On each arm of a drone, a flat tray with a speed controller rides on top of a 35 mm round tube. Its motor end rests on another part; this one supports the far end and keeps the tray from rolling round the tube. The tray's underside lies 24 mm above the tube's axis. Two M3 screws come down through it, 11 mm either side of the centre line. Cooling fins hang from the tray with their inner faces 17 mm from the centre line, down to 15 mm above the axis. A 20 mm cable hole in the tube begins 9 mm from the screws' line, on the motor side. The load is a few newtons, with vibration at up to 64 Hz. The thin tube must not be drilled here. 1,800 a year.

With no drilling allowed and only a few newtons to carry, I bond a closed ring on the tube. Its 35.2 mm bore leaves 0.1 mm all round for adhesive, and the ring's wall is 1.9 mm.

A block 32 mm wide rises from the ring to the tray, 24 mm above the axis. It stays 1 mm clear of the fins on each side, and 5 mm fillets blend it into the ring below their tips. Two M3 threads, 7 mm deep and 22 apart, stop the tray from rolling. They are blind, so the screws can't reach the tube.

The band is 12 mm wide, 6 on either side of the screws, which leaves 3 mm to the cable hole. It is milled from 6061: outline and bore are cut from one side, so they stay true to each other, then it is faced to width and tapped.

The model, in OpenSCAD:

```openscad
// Controller band.

$fn = 192;
eps = 0.01;

SIDES = [1, -1];
PITCH = 0.5;  // M3
PAD_Z = 24;
HEAD_W = 32;
BAND_W = 12;
BAND_D = 39;
BAND_BORE = 35.2;
COVER_SCREW_Y = 11;

// A threaded hole, down from the origin. A blind thread's core runs on for three pitches.
module blind_tap(d, depth, pitch) {
    translate([0, 0, -depth])
        cylinder(d = d, h = depth + eps);
    translate([0, 0, -depth - 3 * pitch])
        cylinder(d = d - pitch, h = depth + 3 * pitch + eps);
}

module section() {
    difference() {
        // fillets where the head meets the ring
        offset(r = -5) offset(delta = 5) {
            circle(d = BAND_D);
            translate([-HEAD_W / 2, 0])
                square([HEAD_W, PAD_Z]);
        }
        circle(d = BAND_BORE);
    }
}

module band() {
    difference() {
        rotate([90, 0, 90])
            linear_extrude(height = BAND_W, center = true)
                section();
        for (s = SIDES)
            translate([0, s * COVER_SCREW_Y, PAD_Z])
                blind_tap(3, 7, PITCH);
    }
}

band();
```
